Wanted: the large gear of a helicopter's only reduction stage. It is driven by a hardened steel pinion with 12 teeth, module 1, 20 degrees, profile shift +0.3, 14 mm wide and thinned by 0.06 mm, at 53.5 mm centres. The pinion does 15,000 rpm and the rotor should do about 1,900.

The gear seats on an aluminium hub: a 36 mm spigot and a flat flange 50 mm across below it, with six M3 threads on a 43 mm circle. Screw heads are 5.5 mm across. The flange is 5 mm thick and the screws are 8 mm long.

Torque is 11 N m, 12.5 at peak. There's no lubricant, and there is dust and some oil mist. Temperature and tolerances can shift the mesh, so it needs about 0.3 mm of backlash in all. Weight matters. We make 1,500 helicopters a year with one gear each.

Dry running against hard steel suits acetal. Centres of 53.5 mm at module 1 leave 95 teeth: 7.92 : 1, or 1,895 rpm. The shift is -0.3 to match the pinion, and the teeth are thinned by 0.24 mm, which makes 0.30 with the pinion's share.

The blank is moulded, then its middle is bored and the teeth are hobbed true to that bore, since moulding alone wouldn't hold the run-out. The face is 12 mm wide, inside the pinion's 14. Peak tooth load is 12.5 / 0.0475 = 263 N, or 22 N per mm of face; tooth life needs an endurance test.

To save weight, the web is only 3 mm thick, which lets the screws fill the hub's flange. It carries a rim about 3 mm thick below the teeth. Six ribs and a ring stiffen it on top, and six 11 mm holes lie between the ribs. The ring's inner radius of 25.2 mm clears the screw heads. The bore is 36.04 mm for the spigot.

CAD program (CadQuery, mm):

```python
"""Main gear."""

import math
import cadquery as cq

MODULE = 1
GEAR_TEETH = 95
TOOTH_SHIFT = 0.3
LEAD = 0.3  # chamfer at the mouth of a reamed bore
SIDES = (-1, 1)  # below and above the web, or a tooth's two flanks
CLEAR = {2: 2.2, 2.5: 2.7, 3: 3.2, 4: 4.3, 5: 5.3}


def polar(radius, degrees, centre=(0, 0)):
    return centre[0] + radius * math.cos(math.radians(degrees)), centre[1] + radius * math.sin(math.radians(degrees))


def lean(height, draft):
    return abs(height) * math.tan(math.radians(draft))


def gear_outline(teeth, shift, backlash):
    """Involute teeth of 20 degrees; one tooth points along x."""
    pitch_r, pressure = MODULE * teeth / 2, math.radians(20)
    base, tip, root = pitch_r * math.cos(pressure), pitch_r + MODULE * (1 + shift), pitch_r - MODULE * (1.25 - shift)
    involute = lambda angle: math.tan(angle) - angle
    thickness = MODULE * (math.pi / 2 + 2 * shift * math.tan(pressure)) - backlash
    half = lambda r: math.degrees(thickness / 2 / pitch_r + involute(pressure) - involute(math.acos(min(base / r, 1))))
    low, step = root + 0.3 * MODULE, 360 / teeth
    foot = half(low) + math.degrees(0.2 * MODULE / root)
    outline = cq.Workplane("XY").moveTo(*polar(root, -foot))
    for k in range(teeth):
        rise, fall = ([polar(r, k * step + hand * half(r)) for r in (low, (low + tip) / 2, tip)] for hand in SIDES)
        outline = (
            outline.lineTo(*rise[0])
            .threePointArc(rise[1], rise[2])
            .lineTo(*fall[2])
            .threePointArc(fall[1], fall[0])
            .lineTo(*polar(root, k * step + foot))
        )
        if k < teeth - 1:
            outline = outline.lineTo(*polar(root, (k + 1) * step - foot))
    return outline.close()


GEAR_HUB_D = 36
GEAR_SCREWS = [polar(21.5, 30 + 60 * k) for k in range(6)]
GEAR_W, GEAR_WEB, GEAR_RIM_D, GEAR_BACKLASH = 12, 3, 86, 0.24  # with the pinion's, the backlash allows 0.4 of run-out, warmth and error of the centres

gear = gear_outline(GEAR_TEETH, -TOOTH_SHIFT, GEAR_BACKLASH).extrude(GEAR_W / 2, both=True)

# recesses on both sides of the web
recess = (GEAR_W - GEAR_WEB) / 2
for side in SIDES:
    gear = gear.cut(
        cq.Workplane(
            obj=cq.Solid.makeCone(
                GEAR_RIM_D / 2,
                GEAR_RIM_D / 2 - lean(recess, 3),
                recess,
                cq.Vector(0, 0, side * GEAR_W / 2),
                cq.Vector(0, 0, -side),
            )
        )
    )

# ribs and ring on the web
web_top = cq.Workplane("XY", origin=(0, 0, GEAR_WEB / 2))
ribs = web_top.polarArray(35, 0, 360, 6).rect(18, 1.8).extrude(2.5)
ring = cq.Workplane("XY", origin=(0, 0, GEAR_WEB / 2)).circle(27).circle(25.2).extrude(2.5)
gear = gear.union(ribs.union(ring))

# lightening holes, screw holes and the reamed bore
gear = (
    gear.copyWorkplane(cq.Workplane("XY", origin=(0, 0, GEAR_W / 2)))
    .polarArray(35, 30, 360, 6)
    .hole(11)
    .pushPoints(GEAR_SCREWS)
    .hole(CLEAR[3])
    .pushPoints([(0, 0)])
    .hole(GEAR_HUB_D + 0.04)
)
bore_mouth = cq.selectors.BoxSelector((-19, -19, -GEAR_WEB / 2 - 0.5), (19, 19, -GEAR_WEB / 2 + 0.5), boundingbox=True)
gear = gear.edges(bore_mouth).chamfer(LEAD)

result = gear
```
